- Carries the rotor of a 750 W servo motor; 7.1 N m peak, 6,000 rpm, 686 N sideways at mid-output while a coupling is fitted.
- Datum: mounting face, positive into the motor.
- Output: 19 h6, tip at -35 mm, 30 mm usable, key 6 x 6 x 22, M5 thread 10 mm deep.
- Lip seal for 20 mm, from 0 to 4 mm, in oil.
- Front bearing 20 mm bore, from 7 to 19 mm, pressed on from the output end. It must not scratch the seal's track.
- Rotor core: bore 22 mm, from 22.8 to 66.8 mm, with a 1.2 mm ring at each end and a bore tab 2.9 mm wide, 1 mm high.
- Rear bearing 15 mm bore, from 74.15 to 85.15 mm, fixed both ways, on its rear side by a 0.5 mm shim and a 1 mm circlip.
- Encoder hub: bore 8 mm, seated at 89.1 mm on a 0.5 mm shim, which lies on the shaft's shoulder at 88.6 mm; M3 screw in the shaft's end.
- 60,000 wanted yearly.

Everything on this shaft must run true to both bearings, so it is turned from C45 and then ground between centres. The M5 and M3 holes have 60° cones for that.

Diameters step up from each end towards a 25 mm collar, so every part slides on from its own side. The collar stops the front bearing on one face and the rotor's end ring on the other. The seal's track is 19.8 mm, 0.1 mm a side below the bearing's bore. The bearing passes without touching it, at the cost of a slightly looser lip. The track is induction hardened against wear.

The rotor seat is knurled to 22.1 mm for a press fit, and a 3 mm slot takes the core's tab. Grooves 0.2 mm deep at the ground shoulders let the wheel run out. The one by the front bearing is a highly bent section: 686 N gives about 19.4 N m there, or 26 MPa. The keyway is open at the tip and 25 mm long.

CAD program (CadQuery, mm):

```python
"""Shaft."""

import math
import cadquery as cq

TAP_DRILL = {2.5: 2.05, 3: 2.5, 4: 3.3, 5: 4.2}
LEAD_IN = 0.4
FLANGE_T = 10
WASHER_SEAT = 5
HOUSING_L = 72.2
HOUSING_END = FLANGE_T + HOUSING_L
BRACKET_T = 4
RECESS_DEPTH = 1.2
BRACKET_END = HOUSING_END + BRACKET_T
RECESS_AT = BRACKET_END - RECESS_DEPTH
FRONT_BEARING = (20, 42, 12, 27)  # 6004 2RZ C3: 28,000 h at rated speed and loads
REAR_BEARING = (15, 35, 11, 21.4)  # 6202 2RZ C3: 27,000 h
BEARING_NIP = 0.15  # the rear ring stands so far out of its seat, so that the retainer clamps even the narrowest, 0.12 under size
WAVE_HIGH = 2
CIRCLIP_T, CIRCLIP_GROOVE, CIRCLIP_SLOT = 1, 14.3, 1.1  # DIN 471 15 x 1
CLIP_SHIM = (15.1, 21, 0.5)  # picked from 0.3 to 1 to fill the room between inner ring and circlip
FRONT_BEARING_AT = WASHER_SEAT + WAVE_HIGH
RETAINER_AT = RECESS_AT + BEARING_NIP
REAR_BEARING_AT = RETAINER_AT - REAR_BEARING[2]
CIRCLIP_AT = RETAINER_AT + CLIP_SHIM[2]
LAYERS = 88
SHEET_T = 0.5
STACK_AT, STACK_L = 22.8, LAYERS * SHEET_T
STACK_END = STACK_AT + STACK_L
CORE_BORE = 22
TAB_SLOT_W = 3
TAB_SLOT_DEPTH = 1.2
BALANCE_T = 1.2
SHAFT_D, SHAFT_OUT, SHAFT_USABLE, SHAFT_CHAMFER = 19, 35, 30, 0.5
KEY_W = 6
KEYWAY_L = 25
KEYWAY_DEPTH = 3.5
TIP_THREAD_D, TIP_THREAD_L, TIP_DRILLED, TIP_MOUTH = 5, 10, 14, 6.5
COLLAR_D, NECK_D, KNURL_GRIP, JOURNAL_GRIP, RAMP_L = 25, 19.5, 0.1, 0.01, 1.5
SEAL_TRACK_D = FRONT_BEARING[0] - 0.2  # the bearing passes over it without touching
KEYWAY_W = KEY_W - 0.02  # P9, so that the key stays in
STUB_D, STUB_PLAY, STUB_AT, SHAFT_END = 8, 0.02, 88.6, 95
RUN_OUT_DEPTH = 0.2  # grooves for the grinding wheel at the shoulders
HUB_SCREW_D = 3
HUB_THREAD_L = 7
HUB_DRILLED = 10
STUB_MOUTH = 4
COLLAR_AT, SEAT_AT, SEAT_END = FRONT_BEARING_AT + FRONT_BEARING[2], STACK_AT - BALANCE_T, STACK_END + BALANCE_T + 2.5


def turned(*corners):
    """A solid of revolution about Z through corners (radius, z)."""
    return cq.Workplane("XZ").polyline(corners).close().revolve(360, (0, 0, 0), (0, 1, 0))


def lean(depth, angle):
    return depth * math.tan(math.radians(angle))


def tapped(d, thread, drilled, point=140):
    """A blind tapped hole that runs from z = 0 toward +z."""
    core = TAP_DRILL[d] / 2
    return turned((0, 0), (d / 2, 0), (d / 2, thread), (core, thread), (core, drilled), (0, drilled + lean(core, 90 - point / 2)))


def shaft_profile():
    """(radius, z) from the output tip to the encoder stub."""
    out, track, front, rear = SHAFT_D / 2, SEAL_TRACK_D / 2, (FRONT_BEARING[0] + JOURNAL_GRIP) / 2, (REAR_BEARING[0] + JOURNAL_GRIP) / 2
    collar, seat, neck, stub, c = COLLAR_D / 2, (CORE_BORE + KNURL_GRIP) / 2, NECK_D / 2, (STUB_D - STUB_PLAY) / 2, SHAFT_CHAMFER
    step = SHAFT_USABLE - SHAFT_OUT
    return [(out - c, -SHAFT_OUT), (out, c - SHAFT_OUT), (out, step), (track, step + RAMP_L), (track, WASHER_SEAT), (front, WASHER_SEAT + RAMP_L),
            (front, COLLAR_AT), (collar, COLLAR_AT), (collar, SEAT_AT), (seat, SEAT_AT), (seat, SEAT_END - 1), (seat - c, SEAT_END), (neck, SEAT_END),
            (neck, REAR_BEARING_AT), (rear, REAR_BEARING_AT), (rear, STUB_AT - LEAD_IN), (rear - LEAD_IN, STUB_AT), (stub, STUB_AT), (stub, SHAFT_END - c),
            (stub - c, SHAFT_END)]


def shaft_grooves():
    """(z, floor diameter) of three run-outs and the circlip's groove, all equally wide."""
    run_outs = [(COLLAR_AT - CIRCLIP_SLOT, FRONT_BEARING[0]), (REAR_BEARING_AT, REAR_BEARING[0]), (STUB_AT, STUB_D)]
    return [*[(z, d - 2 * RUN_OUT_DEPTH) for z, d in run_outs], (CIRCLIP_AT + CIRCLIP_T - CIRCLIP_SLOT, CIRCLIP_GROOVE)]


def centre_hole(d, thread, drilled, mouth):
    """A tapped hole with a 60 degree cone, on which the shaft is ground."""
    return tapped(d, thread, drilled).union(turned((0, 0), (mouth / 2, 0), (0, lean(mouth / 2, 60))))


shaft = turned((0, -SHAFT_OUT), *shaft_profile(), (0, SHAFT_END))
for z, floor in shaft_grooves():
    shaft = shaft.cut(cq.Workplane("XY", origin=(0, 0, z)).circle(COLLAR_D).circle(floor / 2).extrude(CIRCLIP_SLOT))
shaft = shaft.cut(centre_hole(TIP_THREAD_D, TIP_THREAD_L, TIP_DRILLED, TIP_MOUTH).translate((0, 0, -SHAFT_OUT)))
shaft = shaft.cut(centre_hole(HUB_SCREW_D, HUB_THREAD_L, HUB_DRILLED, STUB_MOUTH).mirror("XY").translate((0, 0, SHAFT_END)))

keyway = (
    cq.Workplane("YZ", origin=(SHAFT_D / 2 - KEYWAY_DEPTH, 0, -SHAFT_OUT))
    .slot2D(2 * KEYWAY_L, KEYWAY_W, 90)
    .extrude(KEY_W)
)
tab_slot = (
    cq.Workplane("YZ", origin=(CORE_BORE / 2 - TAB_SLOT_DEPTH, 0, (STACK_AT + SEAT_END) / 2))
    .slot2D(SEAT_END - STACK_AT + TAB_SLOT_W, TAB_SLOT_W, 90)
    .extrude(KEY_W)
)

result = shaft.cut(keyway).cut(tab_slot)
```
